- Keeps the two ball bearings of a stacker's load roller apart on their axle.
- The bearings measure 20 x 47 x 14 mm and sit flush in the ends of a roller 70 mm wide. Their inner rings are about 28.6 mm across at the face.
- The axle is 19.97 mm in diameter. It does not turn, and it slides through during assembly.
- Between the bearings, the roller's core leaves a bore of 40 mm, and it turns.
- When the truck steers, side thrust of up to 3 kN acts on the roller. Part of it can pass from one inner ring to the other through this part.
- Close to the floor, with dust and some damp from cleaning.
- 600 a year.

The job is to hold two inner rings at a set distance, so a plain turned sleeve is enough. Its length is what the roller leaves: 70 − 2 × 14 = 42 mm.

The bore is 20.2 mm, which lets the axle slide through without catching. The outside is 27 mm. That bears on the inner rings but stays inside their 28.6 mm, so it cannot touch a seal or the turning roller. The ring area is π/4 × (27² − 20.2²) = 252 mm², and even the full 3 kN of side thrust would give only 12 MPa.

Strength therefore does not decide the steel. Free-cutting 11SMnPb30 turns quickly from bar, and zinc plating protects it near the floor.

The part in FreeCAD (millimetres):

```python
"""Roller spacer."""

import FreeCAD as App
import Part
from FreeCAD import Vector

LOAD_ROLLER_WIDTH = 70
PIN_D = 20
LOAD_BEARING = (20, 47, 14)

bore = PIN_D + 0.2
outside = 27
length = LOAD_ROLLER_WIDTH - 2 * LOAD_BEARING[2]

ring = Part.makeCylinder(outside / 2, length).cut(Part.makeCylinder(bore / 2, length))

result = ring
Part.show(result)
```
